- Lower half of a small clip that holds a 1.6 mm PTFE sample line on an upright 6 mm rod.
- The upper half is a 13 mm jaw with a flared rim and a rubber ring in its face. A spring presses it down with 6.5 N; at rest it stays 0.7 mm above this part.
- The line crosses level, touching the rod, so its axis is 3.8 mm from the rod's. Users push it in from the front with one hand, and it must not creep out again.
- The part stays where it is set on the rod, and can be moved with a hex key from the rear.
- It goes up and down with the needle, in a laboratory with water splashes.
- Volume: 100 a year.

The line has to slip in easily and then stay. The top edge is bevelled, 1 mm in and 0.6 mm up, so with the jaw's flare it forms a mouth for the line. Behind it lies a groove 2 mm wide and 0.5 mm deep, centred 3.8 mm from the rod's axis. The line drops in there beside the rod, and the jaw's rubber ring holds it down.

An M2.5 set screw from the rear, opposite the groove, fixes the part against the spring's 6.5 N. That screw sets the size: 12 mm outside and a 6.1 mm bore leave a wall of 2.95 mm for a 3 mm screw, and 5 mm of height leaves 1.25 mm above and below the thread. At the outer face the bevel and the lower chamfer bring that down to 0.65 mm above and 0.95 mm below.

It is turned from 6061 bar, grooved and cross-tapped. Black anodising protects it from splashes.

CAD program (FreeCAD, mm):

```python
"""Spring seat. The sample line is pushed in over the bevel, and drops into the groove."""

import FreeCAD as App
import Part
from FreeCAD import Vector

DEPTH_ROD_D = 6
CLIP_SEAT_D = 12
CLIP_SEAT_H = 5
LINE_D, LINE_GROOVE_W, LINE_GROOVE, CLIP_LEAD = 1.6, 2, 0.5, (1, 0.6)  # for a 1/16 inch PTFE sample line
REAR = Vector(0, 1, 0)

run, rise = CLIP_LEAD
line = -(DEPTH_ROD_D + LINE_D) / 2

seat = Part.makeCylinder(CLIP_SEAT_D / 2, CLIP_SEAT_H - rise)
seat = seat.makeChamfer(0.3, [e for e in seat.Edges if e.CenterOfMass.z < 0.01])
bevel = Part.makeCone(CLIP_SEAT_D / 2, CLIP_SEAT_D / 2 - run, rise, Vector(0, 0, CLIP_SEAT_H - rise))
seat = seat.fuse(bevel).removeSplitter()

bore = Part.makeCylinder((DEPTH_ROD_D + 0.1) / 2, CLIP_SEAT_H)
groove = Part.makeBox(
    2 * CLIP_SEAT_D, LINE_GROOVE_W, LINE_GROOVE,
    Vector(-CLIP_SEAT_D, line - LINE_GROOVE_W / 2, CLIP_SEAT_H - LINE_GROOVE),
)
hole = Part.makeCylinder(2.5 / 2, CLIP_SEAT_D / 2, Vector(0, 0, CLIP_SEAT_H / 2), REAR)
seat = seat.cut(bore).cut(groove).cut(hole)

result = seat
Part.show(result)
```
